Please design the bumper bar for an 80 kg patrol robot. One design serves both ends; 120 are needed a year.

Positions are from the bar's middle, along its length. The front bar hangs under two 25 mm square steel stays at ±105 mm. The rear bar meets the ends of two such stays at ±55 mm, on its inner face.

A bought rubber contact edge, 350 mm long and 25 mm wide, lies along the outer face and needs backing over its full length. Its rail has M4 threads at ±160 mm, and its screws must go in from the robot's side. Its 3 mm lead leaves at +105 mm and must come out at the bar's inner face through a grommet for a 9 mm hole.

Worst load: the robot drives one end of the bar against a post with 800 N. It is also lifted by slings round the bars. Expect rain, grit and road salt.

A straight bar that joins steel stays and must resist bending both ways suggests a square steel tube. I use S235, 40 × 40 × 2 mm, sawn to length, drilled, and powder-coated after welding to the stays.

The length is 364 mm, so it backs the 350 mm contact edge with 7 mm to spare at each end. The rear bar has the longer overhang: from the stay's outer side at 67.5 mm to the end at 182 mm is 114.5 mm. There, 800 N gives 92 N m. With a section modulus of 3,540 mm³ the stress is 26 MPa, far below yield.

The outer wall has 4.5 mm holes at ±160 mm for the edge's screws. Opposite each, the inner wall has a 10 mm hole, through which screw and driver pass. One 9 mm hole at +105 mm runs through both walls for the lead and its grommet.

Bought plugs close the bar's ends. Without a drain, water that enters the open 10 mm holes would stand 13 mm deep inside, where powder hardly reaches and salt would rust the 2 mm wall. So two 8 mm holes, at ±150 mm, run through top and underside, clear of stays and plugs. They pierce both walls, since the rear bar is turned over to keep its lead on the same side of the robot. Rain that falls into an upper hole runs out of the one beneath it. Cavity wax is sprayed inside after coating.

The model, in build123d:

```python
"""Bumper."""

from build123d import *

CLEAR = {1.6: 1.8, 2: 2.4, 3: 3.4, 4: 4.5, 5: 5.5, 6: 6.6, 8: 9}  # ISO 273 medium
LEAD_HOLE = 9
STAY_X = 105
BUMPER = 40
BUMPER_WALL = 2
BUMPER_L = 364
EDGE_SCREWS = [(-160, 0), (160, 0)]
DRIVER_HOLE = 10
BUMPER_DRAIN = 8
BUMPER_DRAIN_X = (-150, 150)


def facing(point, out, x=None):
    """A place on a face, with Z pointing out of it."""
    return Location(Plane(origin=point, x_dir=x, z_dir=out))


def half_section(points):
    with BuildSketch(Plane.XZ) as sketch:
        Polygon(*points, align=None)
    return sketch.sketch


def sink(places, points):
    """Holes of that half section, which runs down from the face at each place."""
    tool = Solid.revolve(half_section([(0, 0), *points, (0, points[-1][1])]).face(), 360, Axis.Z)
    add([place * tool for place in places], mode=Mode.SUBTRACT)


def drilled(places, d, depth):
    sink(places, [(d / 2, 0), (d / 2, -depth)])


def square_tube(size, wall, length):
    """Along Y, about its middle."""
    with BuildSketch(Plane.XZ) as section:
        RectangleRounded(size, size, 1.5 * wall)
        RectangleRounded(size - 2 * wall, size - 2 * wall, 0.5 * wall, mode=Mode.SUBTRACT)
    extrude(section.sketch, amount=length / 2, both=True)


def bumper_wall(side, along):
    return [facing((side * BUMPER / 2, y, 0), (side, 0, 0)) for y in along]


EDGE_SCREW_X = [x for x, _ in EDGE_SCREWS]
BUMPER_HOLES = [  # diameter, depth, places: the contact edge's lead, its screws, and their way in through the inner wall
    (LEAD_HOLE, BUMPER, bumper_wall(1, [STAY_X])), (CLEAR[4], BUMPER_WALL, bumper_wall(1, EDGE_SCREW_X)), (DRIVER_HOLE, BUMPER_WALL, bumper_wall(-1, EDGE_SCREW_X)),
    (BUMPER_DRAIN, BUMPER, [facing((0, y, BUMPER / 2), (0, 0, 1)) for y in BUMPER_DRAIN_X])]  # drains through top and underside, as the rear bar is turned over

with BuildPart() as bar:
    square_tube(BUMPER, BUMPER_WALL, BUMPER_L)
    for d, depth, places in BUMPER_HOLES:
        drilled(places, d, depth)

result = bar.part
```
